A track's front idler sits in a sprung fork. Design one side of that fork; the same piece serves left and right.

Everything counts from the idler's axle. The axle is 20 mm and takes washers 30 across. The idler is 200 in diameter. With its collars it fills 57.75 to each side of the track's middle and needs 0.25 free on each side before the axle is tightened. The fork's cross plate has its front face 110 behind the axle. The track frame's top lies 35 below the axle, and the fork slides over it. Outward there is room up to 75 from the track's middle.

When a stone jams the track, the idler pushes back with 5.4 kN and down with 2.0 kN, shared by two cheeks. Mud and water. 240 a year. Save mass where it costs little.

Each cheek sees 2.7 kN along and 1.0 kN down, and has to join a flat plate. I cut it from 12 mm S235, which welds well. The thickness gives the axle's hole a pressure of 2.9 kN / (20 x 12) = 12 MPa and puts the outer face at 70, inside the limit.

The outline runs from a nose of 22 radius round the axle to a 64 mm foot at the plate. It stays 3 mm above the frame. The nose leaves a full seat for the 30 mm washer.

The downward load bends the root with about 110 N m, only some 13 MPa, so the middle can be thinner. A pocket 6 deep leaves a 6 mm rim, which narrows to 5.5 along the two long edges near the foot, and the full boss round the axle, and takes off about 0.17 kg, nearly 30 % of the piece. Its corners have a 4.5 radius, so an 8 mm cutter clears them.

The hole is 20.3. The pocket goes outward, and the flat face bears on the collar.

The part in CadQuery (millimetres):

```python
"""Fork cheek. About the idler's axle, with the pocket up."""

import math
import cadquery as cq

AXLE_HOLE = 20.3
IDLER_D = 200
IDLER_CLEAR = 10  # between the idler's rim and the fork's plate
CHEEK_L, CHEEK_H, CHEEK_T, CHEEK_NOSE, CHEEK_RIB, CHEEK_POCKET = IDLER_D / 2 + IDLER_CLEAR, 64, 12, 22, 6, 6


def cheek_outline(inset=0, z=0):
    """The nose's arc about the axle, with tangents to the two corners at the back."""
    back, half, nose = inset - CHEEK_L, CHEEK_H / 2 - inset, CHEEK_NOSE - inset
    touch = math.atan2(half, back) - math.acos(nose / math.hypot(back, half))
    x, y = nose * math.cos(touch), nose * math.sin(touch)
    return (
        cq.Workplane("XY", origin=(0, 0, z))
        .moveTo(back, -half)
        .lineTo(x, -y)
        .threePointArc((nose, 0), (x, y))
        .lineTo(back, half)
        .close()
    )


def cheek_pocket():
    floor = CHEEK_T - CHEEK_POCKET
    boss = cq.Workplane("XY", origin=(0, 0, floor)).circle(CHEEK_NOSE).extrude(CHEEK_POCKET)
    return cheek_outline(CHEEK_RIB, floor).extrude(CHEEK_POCKET).cut(boss).edges("|Z").fillet(4.5)


cheek = (
    cheek_outline()
    .extrude(CHEEK_T)
    .cut(cheek_pocket())
    .faces(">Z")
    .workplane(origin=(0, 0, 0))
    .hole(AXLE_HOLE)
)

result = cheek
```
